A bench-top vacuum cabinet has five shelves that pull out to the front. This part carries one side of all five. One goes on each side wall, so 6,000 are needed a year.

- Shelves: 289 mm wide, 304 mm deep, 5 mm thick at the edge, at 60 mm pitch. Ribs 6 mm deep hang beneath, starting 13 mm in from each side.
- Each shelf carries 5 kg and must not tip when drawn out 200 mm.
- Wall: clear polycarbonate, 4.2 mm thick, which must not be pierced. It stands 150.5 mm from the cabinet's centre plane at the mouth and closes in by 0.6° toward the back. It is flat from 133 mm below to 137 mm above the middle shelf's underside.
- Depths from the mouth: the door reaches in 9 mm; a closed shelf ends at 335 mm.
- Keep clear two 11 mm air passages, 132 mm below the middle shelf's underside, 94.5 and 253.5 mm in.
- Users look in through the sides. 5 to 40 °C, neutral detergent.

Drawn out 200 mm, a shelf has its centre 30 mm in front of the rails, which start 13 mm inside the mouth. Its rear edge then lifts with 50 x 30 / 122 = 12 N, so every rail has a keeper above it. The 6.5 mm gap leaves the shelf's edge 1.5 mm of play.

The rack is moulded in clear PC, like the wall, so it can be welded on without a hole. Its flat back is the weld face. Front and rear are alike, so one mould serves both sides.

At the rack's rear end the wall is only 3 mm from the shelf. The backing is therefore 1.5 mm thick, which leaves as much again for play. It is an open ladder, to see through.

The rails reach 11.5 mm from the backing and stop short of the shelf's ribs. Each front end takes (50 + 12) / 2 = 31 N: 6 x 31 x 11.5 / (10 x 2.5²) = 34 MPa if 10 mm of rail shares it. That and the welds need a test. The keepers start 19 mm behind the rails, so a shelf can be set down before it enters.

CAD program (CadQuery, mm):

```python
"""Shelf rack. A ladder with a rail under each shelf and a keeper over it; origin on its back, level with the middle shelf's underside."""

import cadquery as cq

DRAFT, FINE_DRAFT = 1, 0.6
CELL_R = 1
SHELF_PITCH, SHELF_COUNT, LOWEST_SHELF_Z = 60, 5, -122
SHELF_Z = [LOWEST_SHELF_Z + k * SHELF_PITCH for k in range(SHELF_COUNT)]
RACK_L = 270
RACK_T = 1.5
RACK_POSTS = 115
RUNNER_W = 16
RAIL, KEEPER, RAIL_GAP = (268, 2.5, 11.5), (230, 2, 8.5), 6.5  # length, thickness and reach

outline = (
    cq.Sketch()
    .rarray(1, SHELF_PITCH, 1, SHELF_COUNT)
    .rect(RACK_L, RUNNER_W)
    .reset()
    .vertices()
    .fillet(CELL_R)
    .reset()
    .rect(2 * RACK_POSTS + RUNNER_W, SHELF_Z[-1] - SHELF_Z[0])
    .clean()
)

# the windows between runners and posts widen away from the wall
rack = (
    cq.Workplane("XY", origin=(0, RAIL_GAP / 2, 0))
    .placeSketch(outline)
    .extrude(RACK_T, taper=DRAFT)
    .rarray(RACK_POSTS, SHELF_PITCH, 2, SHELF_COUNT - 1)
    .rect(RACK_POSTS - RUNNER_W, SHELF_PITCH - RUNNER_W)
    .cutBlind(RACK_T, taper=-DRAFT)
)

for y, (length, thick, reach) in ((-RAIL[1] / 2, RAIL), (RAIL_GAP + KEEPER[1] / 2, KEEPER)):
    rack = rack.union(
        cq.Workplane("XY", origin=(0, y, RACK_T))
        .rarray(1, SHELF_PITCH, 1, SHELF_COUNT)
        .slot2D(length, thick)
        .extrude(reach, taper=FINE_DRAFT)
    )

result = rack
```
